A fuse canister's plug carries a round live contact that slides home each time the fuse is changed. Around it a fixed contact must collect its 200 A. Distances run from the end of the fuse tube towards the mouth.

- Housing: a copper ring with a 63.5 mm bore from 0 to 25 mm, closed there by a lip of 60 mm bore. Assembly is from the tube's side, before the tube is fitted.
- Moving contact: 59 mm diameter, covering 17 to 32 mm when home. It enters through the lip.
- The 57 mm fuse passes through first and must not rub on this part when it is centred.
- The fuse tube's end has a 62 mm bore.
- Current density: 3.5 A/mm² at most.
- The plug must come out again by a straight pull.
- 1,500 a year, for surroundings of −30 to +65 °C.

Sixteen fingers on one solid root share the current and need no separate springs. Beryllium copper supplies both the spring and the conductivity; the ring is turned from aged stock, slotted and silver plated.

The root is 7 mm long and 63.58 mm across, pressed into the 63.5 mm bore. The fingers are 17 mm long, 0.8 mm thick and about 7.7 mm wide at the crest: 16 × 7.7 × 0.8 = 99 mm², so 2 A/mm². The crest has a 58.6 mm bore, which the moving contact opens by 0.2 mm on the radius. Taken as flat strips, each finger then presses with 3 × 128,000 × 0.33 × 0.2 / 13.5³ = 10 N.

The crest lies 20 to 21 mm from the tube, 3 mm inside the seated contact's edge, and clears the fuse by 0.8 mm all round. The tips flare to a 60 mm bore, level with the lip, and stop 1 mm behind it so they can move.

The part in build123d (millimetres):

```python
"""Finger ring."""

from build123d import *

liner_in_r = 30
press_grip = 0.04
finger_set = 0.2
ring_seat_r = 31.75
fingers, finger_ring_length, finger_slit, finger_length = 16, 24, 4, 17
contact_r = 29.5


def outline(points):
    """A sketch through (u, v), or (u, v, radius) where the corner is round."""
    with BuildSketch() as sketch:
        Polygon(*[p[:2] for p in points], align=None)
        for u, v, radius in (p for p in points if len(p) == 3):
            fillet(sketch.vertices().sort_by_distance((u, v, 0))[0], radius)
    return sketch.sketch


def turned(profile, plane=Plane.XY):
    """A profile of (length, radius), revolved about the plane's x axis."""
    with BuildPart() as part:
        with BuildSketch(plane):
            add(outline(profile))
        revolve(axis=Axis(plane.origin, plane.x_dir))
    return part.part


finger_wall, finger_root, finger_crest_r = 0.8, finger_ring_length - finger_length, contact_r - finger_set
finger_inside = [(0, ring_seat_r - finger_wall), (finger_root, ring_seat_r - finger_wall),
                 (finger_ring_length - 4, finger_crest_r), (finger_ring_length - 3, finger_crest_r), (finger_ring_length, liner_in_r)]
finger_outside = [(0, ring_seat_r + press_grip), (finger_root, ring_seat_r + press_grip), *[(x, r + finger_wall) for x, r in finger_inside[2:]]]

with BuildPart() as ring:
    add(turned(finger_outside + finger_inside[::-1]))
    with BuildSketch(Plane.YZ.offset(finger_ring_length)):
        with PolarLocations(contact_r + 1, fingers):
            Rectangle(8, finger_slit)
    extrude(amount=-finger_length, mode=Mode.SUBTRACT)

result = ring.part
```
